Inside a robot's elbow, a 0.55 kg servo motor hangs beside the forearm's roll axis and drives it by a belt; this piece holds the motor and lets the belt be tensioned by 1.5 mm either way. From the roll axis, with y up, the motor's centre lies 36 mm away at -81°, with a 30 mm pilot and two M4 screws on a 46 mm circle at -45° and 135°; three M4 screws with spacers come from the reducer above, on a 55 mm circle at -20°, 40° and 160°. Six cables pass along the axis, pulley screw heads on a 25.5 mm circle reach down to the plate's upper face, a casting wall stands at x = -15.5 between y = -55 and -15, the belt pulls about 120 N, and 300 arms a year need one each.

The motor's screws need threads in a thin piece, so the plate is 5 mm S235 steel, and both M4 threads run right through it. A laser cuts the outline, and the pilot, threads and slots are milled afterwards, since these need accuracy.

The three post holes are slots, 4.5 mm wide with 4 mm of travel, all parallel to the belt. The plate slides on its posts and is then clamped.

A 36 mm opening on the roll axis passes the cables and clears the pulley's screw heads, which are 5.5 mm wide and so reach 15.5 mm from the axis. It leaves 18 - 15.5 = 2.5 mm round them at mid-travel, 1 mm with the motor moved 1.5 mm, and 0.5 mm at the slots' full 2 mm. With a 34 mm opening the gap would be gone at 1.5 mm, and at 2 mm the spinning heads would lie 0.5 mm over the rim and could rub on the plate's face.

Between the opening and the motor's pilot remain 36 - 18 - 15 = 3 mm of steel, which the 120 N belt pull bends toward the opening. Even as a beam resting on two ends 20 mm apart, with the whole pull at its middle, it would bear 120 x 20 / 4 = 600 N mm on 5 x 3² / 6 = 7.5 mm³, or 80 MPa, about a third of the steel's yield strength of 235 MPa. The thread of the nearer motor screw, 22 mm from the roll axis, keeps 22 - 18 - 2 = 2 mm.

The outline follows the room. Beside the casting wall the edge stays at x = -14, and only above that wall does it widen to -33 to reach the third post.

The model, in FreeCAD:

```python
"""J4 motor plate."""

import math
import FreeCAD as App
import Part
from FreeCAD import Vector


def circle_of(d, count, start=0, x=0, y=0):
    return at_angles(d, [start + k * 360 / count for k in range(count)], x, y)


def at_angles(d, angles, x=0, y=0):
    return [Vector(x + d / 2 * math.cos(math.radians(a)), y + d / 2 * math.sin(math.radians(a)), 0) for a in angles]


UP = Vector(0, 0, 1)
CLEARANCE = {3: 3.4, 4: 4.5, 5: 5.5, 6: 6.6, 8: 9}
LEAD_IN = 0.4


def slot(a, b, d, depth):
    r = d / 2
    along = (b - a).normalize() * r
    side = Vector(-along.y, along.x, 0)
    outline = Part.Wire([
        Part.Arc(a + side, a - along, a - side).toShape(),
        Part.LineSegment(a - side, b - side).toShape(),
        Part.Arc(b - side, b + along, b + side).toShape(),
        Part.LineSegment(b + side, a + side).toShape(),
    ])
    return Part.Face(outline).extrude(UP * depth)


def seat(spot, d, depth, lead=LEAD_IN):
    """A fitted bore with a lead-in."""
    r, top = d / 2, 0.2
    return spun([(0, -top), (r + lead + top, -top), (r, lead), (r, depth), (0, depth)]).translated(spot)


def spun(profile):
    """An (r, z) outline revolved about z."""
    points = [Vector(r, 0, z) for r, z in profile]
    return Part.Face(Part.makePolygon(points + points[:1])).revolve(Vector(0, 0, 0), UP, 360)


# M100 motor
MOTOR_PILOT = 30
MOTOR_PCD = 46
MOTOR_HOLES = 2
MOTOR_SCREW = 4

# R4 posts
POST_PCD = 55
POSTS = (-20, 40, 160)
POST_SCREW = 4

BELT_CENTRES = 36

J4_PLATE_T = 5
J4_BELT_ANGLE = -81
J4_MOTOR = at_angles(2 * BELT_CENTRES, [J4_BELT_ANGLE])[0]

SMALL_MOTOR_TURN = -90
BELT_TAKE_UP = 4
J4_POSTS = at_angles(POST_PCD, POSTS)
J4_OUTLINE = [(-14, -55), (26, -56), (26, -22), (34, -13), (29, 24), (20, 27), (-32, 19), (-33, 3), (-14, -14.5)]
J4_OPENING = 36  # the opening clears the pulley's screw heads over the whole take-up


def plate_blank(outline, t, opening):
    """A motor plate as the laser leaves it."""
    points = [Vector(x, y, 0) for x, y in outline]
    blank = Part.Face(Part.makePolygon(points + points[:1])).extrude(UP * t)
    corners = [e for e in blank.Edges if abs(e.CenterOfMass.z - t / 2) < 1e-6]
    blank = blank.makeFillet(4, corners)
    return blank.cut(Part.makeCylinder(opening / 2, t + 2, Vector(0, 0, -1)))


def plate_cuts(t):
    # motor pilot
    cuts = [seat(J4_MOTOR, MOTOR_PILOT, t + 0.3)]
    # take-up slots
    for p in J4_POSTS:
        a, b = circle_of(BELT_TAKE_UP, 2, J4_BELT_ANGLE, p.x, p.y)
        cuts.append(slot(a, b, CLEARANCE[POST_SCREW], t + 0.3))
    # motor screws
    for p in circle_of(MOTOR_PCD, MOTOR_HOLES, 45 + SMALL_MOTOR_TURN, J4_MOTOR.x, J4_MOTOR.y):
        cuts.append(Part.makeCylinder(MOTOR_SCREW / 2, t + 2, p - UP))
    return cuts


piece = plate_blank(J4_OUTLINE, J4_PLATE_T, J4_OPENING)
for tool in plate_cuts(J4_PLATE_T):
    piece = piece.cut(tool)

result = piece
Part.show(result)
```
